Where a robot's cable harness leaves the turret for the moving arm, something must grip it so that the swinging loop never pulls on the wires behind. The harness lies in a split rubber insert, already chosen. Datum: the turret's flat boss.

- **Insert:** 36 mm wide, 37 mm high when free, 18 mm long between its end lips. It must be squeezed by 1 mm in height.
- **Boss:** two M5 threads 60 mm apart, one each side of the harness.
- **Fixing:** hexagon standoffs, 8 mm across flats, screw into those threads and hold this part down. They also carry a cover whose inside is 46.5 mm above the boss.

The pull is a few kilograms at most, but it reverses with every arm movement. Dusty shop, with weld smoke. Expect 1,000 pieces a year.

A bent strap is enough: an upside-down U with two feet, laser cut from 1.5 mm DC01 and folded four times. At this number it needs no press tool.

The inside is 36 mm wide and 36 high. The insert is 37 high, so tightening the feet onto the boss squeezes it by exactly 1 mm, whatever the fitter's hand. The strap is 18 mm wide and drops between the insert's lips, which stop the rubber creeping out.

The feet have 5.5 mm holes 60 mm apart. Each foot's flat part starts about 22 mm from the middle, so the standoff's hexagon sits clear of the bend. The top is 37.5 mm above the boss and leaves 9 mm under the cover.

Edges are tumbled, since hands and wires pass here, and the strap is zinc plated.

CAD program (CadQuery, mm):

```python
"""Cable saddle."""

import cadquery as cq

CLEAR = {3: 3.4, 4: 4.5, 5: 5.5, 6: 6.6, 8: 9, 10: 11, 12: 13, 16: 18}
SADDLE_PITCH = 60
SADDLE_BORE = 36
SADDLE_WIDTH = 18
SADDLE_THICK = 1.5

t, half = SADDLE_THICK, SADDLE_WIDTH / 2
inner, outer = 1.5 * t, 2.5 * t  # bend radii
side, crown = SADDLE_BORE / 2, SADDLE_BORE
foot = side + outer  # where the flat of the foot starts
end = foot + 15

# One half of the bent strip, from the middle of the crown to the foot
saddle = (
    cq.Workplane("YZ")
    .moveTo(0, crown)
    .lineTo(side - inner, crown)
    .tangentArcPoint((inner, -inner))
    .lineTo(side, outer)
    .tangentArcPoint((outer, -outer))
    .lineTo(end, 0)
    .lineTo(end, t)
    .lineTo(foot, t)
    .tangentArcPoint((-inner, inner))
    .lineTo(side + t, crown + t - outer)
    .tangentArcPoint((-outer, outer))
    .lineTo(0, crown + t)
    .close()
    .extrude(half, both=True)
    .edges("|Z and >Y")
    .fillet(3)
)

# Screw hole in the foot
hole = cq.Workplane("XY").center(0, SADDLE_PITCH / 2).circle(CLEAR[5] / 2).extrude(t)

result = saddle.cut(hole).mirror("XZ", union=True)
```
